Two motor leads coil round a robot's wrist axis and join the forearm's cables in plug couplings, all lying on a flat tray. They need a lid that keeps out dust and takes knocks, and comes off when a lead is changed.

From the wrist axis on the lid's joint plane, x points to the tool and z across the forearm. The coil needs a radius of 31 mm and a height of 14 mm. Two couplings, up to 12 mm thick and 36 mm long, lie at x −140, z ±33.5 and rise 12 mm. Between them and the coil the leads run along the middle. The forearm's cables come up through a window in the tray, from x −224 to −115 and 50 mm wide, which the lid must cover too.

M4 screws enter the tray or the forearm at x/z −233/0, −182/±40, −108/±45, −58/±36 and 40/0. A gasket lies in the joint. There is no working load. Make 400 a year.

A shallow sand-cast lid in A356 stands up to knocks and needs only a simple pattern at this volume. Nothing loads it, so it stays without heat treatment.

It stands 18.7 mm above the joint, with a 4 mm roof. That leaves 14.7 mm inside for a coil 14 mm high. The hollow follows what lies in it: 82 mm wide at the couplings, 58 mm where only the leads pass, and 67 mm round the coil. The narrow part leaves solid metal for the two screws at x = −58.

Outside, the walls lean 2° for the mould and meet the roof in a 4 mm radius. Only the joint face and the eight screw seats are milled. The seats are sunk to 5.2 mm above the joint, so short screws do and their heads lie below the roof. Each seat is 8 mm wide and milled open to the outside. Closed round seats would leave at most 1 mm of wall on their outer side at x = −182, 2 mm at x = −58 and 40, and 2.7 mm at x = −233 and −108. This wall would run out to nothing in the roof's radius, so a knock would break the thinnest and chip the rest. Between seat and hollow the wall is thinnest at x = 40, with 2.3 mm. The roof holds it at the top, and it lies at the back of the slot, where few knocks reach. The broad rim gives the gasket an unbroken face round the hollow.

The part in build123d (millimetres):

```python
"""Cable cover. The wrist axis stands at x = 430, z = 0; the joint plane is y = 46.26, and the roof lies toward +y."""

import math
from functools import cache
from typing import NamedTuple
from build123d import *

STOCK = 2.5  # left on cast faces that are machined
GASKET = 0.5
POINT = 140  # drill point
PITCH = {3: 0.5, 4: 0.7, 5: 0.8, 6: 1, 8: 1.25, 10: 1.5, 12: 1.75, 16: 2}
CORE = {3: 2.5, 4: 3.3, 5: 4.2, 6: 5, 8: 6.8, 10: 8.5, 12: 10.2, 16: 14}
CLEAR = {3: 3.4, 4: 4.5, 5: 5.5, 6: 6.6, 8: 9, 10: 11, 16: 18}
HEAVY = 4.76


def point(axis, level, u, v):
    return Vector({"x": (level, u, v), "y": (u, level, v), "z": (u, v, level)}[axis])


def way(side):
    return point(side[1], 1 if side[0] == "+" else -1, 0, 0)


def on(side, level, *spots):
    """Places on the face that looks toward side; z points out of the metal."""
    return [Location(Plane(point(side[1], level, *spot), point(side[1], 0, 1, 0), way(side))) for spot in spots]


def at(side, level, spot=(0, 0), turn=0):
    return on(side, level, spot)[0] * Rot(0, 0, turn)


def grid(us, vs):
    return [(u, v) for u in us for v in vs]


def rectangle(u0, u1, v0, v1, radius=0):
    return [(u0, v0, radius), (u1, v0, radius), (u1, v1, radius), (u0, v1, radius)]


def both_v(half):
    return half + [(c[0], -c[1], *c[2:]) for c in reversed(half) if c[1]]


def neighbours(corners):
    """Each corner with its radius, the ways to the corners before and after it, and half the angle between them."""
    for before, this, after in zip(corners[-1:] + corners[:-1], corners, corners[1:] + corners[:1]):
        here = Vector(this[:2])
        back, ahead = (Vector(before[:2]) - here).normalized(), (Vector(after[:2]) - here).normalized()
        yield here, this[2] if len(this) > 2 else 0, back, ahead, math.radians(back.get_angle(ahead)) / 2


def inset(corners, amount):
    sense = sum(Vector(a[:2]).cross(Vector(b[:2])).Z for a, b in zip(corners, corners[1:] + corners[:1]))
    moved = []
    for here, radius, back, ahead, half in neighbours(corners):
        step = amount if ahead.cross(back).Z * sense > 0 else -amount
        corner = here + (back + ahead).normalized() * step / math.sin(half)
        moved.append((corner.X, corner.Y, max(radius - step, 0.5) if radius else 0))
    return moved


def outline(corners, axis="z", level=0):
    arcs = []
    for here, radius, back, ahead, half in neighbours(corners):
        reach, crown = radius / math.tan(half), radius / math.sin(half) - radius
        arcs.append([point(axis, level, p.X, p.Y) for p in (here + back * reach, here + (back + ahead).normalized() * crown, here + ahead * reach)])
    edges = []
    for arc, following in zip(arcs, arcs[1:] + arcs[:1]):
        edges += [Edge.make_three_point_arc(*arc)] if arc[0] != arc[2] else []
        edges += [Edge.make_line(arc[2], following[0])] if arc[2] != following[0] else []
    return Face(Wire(edges))


def lofted(axis, *sections):
    """A ruled body through sections (level, corners)."""
    return Solid.make_loft([outline(corners, axis, level).outer_wire() for level, corners in sections], ruled=True)


def edges_at(body, axis, level):
    return [e for e in body.edges() if all(abs((e @ t).dot(point(axis, 1, 0, 0)) - level) < 1e-3 for t in (0, 0.5, 1))]


def slab(axis, corners, start, end, draft=0, edge=0):
    """An extrusion that narrows by its draft from start to end, where its edge is rounded."""
    if draft:
        body = lofted(axis, (start, corners), (end, inset(corners, abs(end - start) * math.tan(math.radians(draft)))))
    else:
        body = Solid.extrude(outline(corners, axis, start), point(axis, end - start, 0, 0))
    return body.fillet(edge, edges_at(body, axis, end)) if edge else body


def spun(profile, axis="z", about=(0, 0)):
    """A body of revolution from corners (radius, level)."""
    return at("+" + axis, 0, about) * Solid.revolve(outline(profile, "y"), 360, Axis.Z)


class Holes(NamedTuple):
    """Drilled, tapped or reamed holes. spot: a counterbore or spot face (diameter, height) above the places."""
    places: list
    d: float
    depth: float
    kind: str = "drill"
    spot: tuple = ()

    @property
    def drill(self):
        """Diameter and full depth of the drilled hole."""
        if self.kind == "tap":
            return CORE[self.d], self.depth + 2 * PITCH[self.d]
        return (round(self.d - 0.2, 1), self.depth + 1) if self.kind == "ream" else (self.d, self.depth)

    def tool(self):
        d, depth = self.drill
        top = [(0, self.spot[1]), (self.spot[0] / 2, self.spot[1]), (self.spot[0] / 2, 0), (self.d / 2, 0)] if self.spot else [(0, 0.5), (self.d / 2, 0.5)]
        wall = [] if self.kind == "drill" else [(self.d / 2, -self.depth), (d / 2, -self.depth)]
        return spun([*top, *wall, (d / 2, -depth), (0, -depth - d / 2 / math.tan(math.radians(POINT / 2)))])


class Flat(NamedTuple):
    """A milled face or pocket: all metal inside the outline goes, from height above the level down to it."""
    side: str
    level: float
    corners: list
    height: float = 8
    places: list = [Location()]

    def tool(self):
        return slab(self.side[1], self.corners, self.level, self.level + (self.height if self.side[0] == "+" else -self.height))


def machine(*features):
    """Takes features out of the part that is being built."""
    for feature in features:
        with Locations(*feature.places):
            add(feature.tool(), mode=Mode.SUBTRACT)


def bolted(places, d, depth, spot=()):
    return Holes(places, CLEAR[d], depth, "drill", spot)


FORK_SIDE = 41
CABLE_COVER_SEAT = 51.5
CABLE_COVER_TOP = 65
TRAY_TOP = FORK_SIDE + HEAVY
CABLE_COVER = both_v([(190, 31, 8), (228, 41, 60), (278, 52, 120), (336, 52, 10), (348, 43, 10), (476, 39, 37)])
CABLE_ROOM = both_v([(204, 22, 8), (250, 33, 20), (268, 41, 10), (312, 41, 10), (344, 29, 20), (380, 29, 20), (404, 33.5, 20), (464, 33.5, 32)])
CABLE_COVER_SCREWS = [(197, 0), *grid((248,), (-40, 40)), *grid((322,), (-45, 45))]
TRAY_SCREWS = [*grid((372,), (-36, 36)), (470, 0)]
COVER_SEATS_AT = [at("+y", CABLE_COVER_SEAT, (u, v), math.copysign(90, -v) if v else 180 * (u < 300)) for u, v in CABLE_COVER_SCREWS + TRAY_SCREWS]  # each with its x toward the outside
CABLE_COVER_CUTS = {
    "joint": Flat("-y", TRAY_TOP + GASKET, rectangle(150, 520, -90, 90)),
    "seats": Flat("+z", 0, rectangle(-4, 16, -4, 4, 4), 14, COVER_SEATS_AT),  # they run out through the side, where a closed seat would leave a thin wall
    "screws": bolted(COVER_SEATS_AT, 4, 7),
}


def cable_cover_core():
    return slab("y", CABLE_ROOM, TRAY_TOP + GASKET - STOCK, CABLE_COVER_TOP - 4, 2, 2)


@cache
def cable_cover_casting(cored=True):
    with BuildPart() as part:
        add(slab("y", CABLE_COVER, TRAY_TOP + GASKET - STOCK, CABLE_COVER_TOP, 2, 4))
        if cored:
            add(cable_cover_core(), mode=Mode.SUBTRACT)
    return part.part


casting = cable_cover_casting()
cuts = CABLE_COVER_CUTS

with BuildPart() as part:
    add(casting)
    machine(*cuts.values())

result = part.part
```
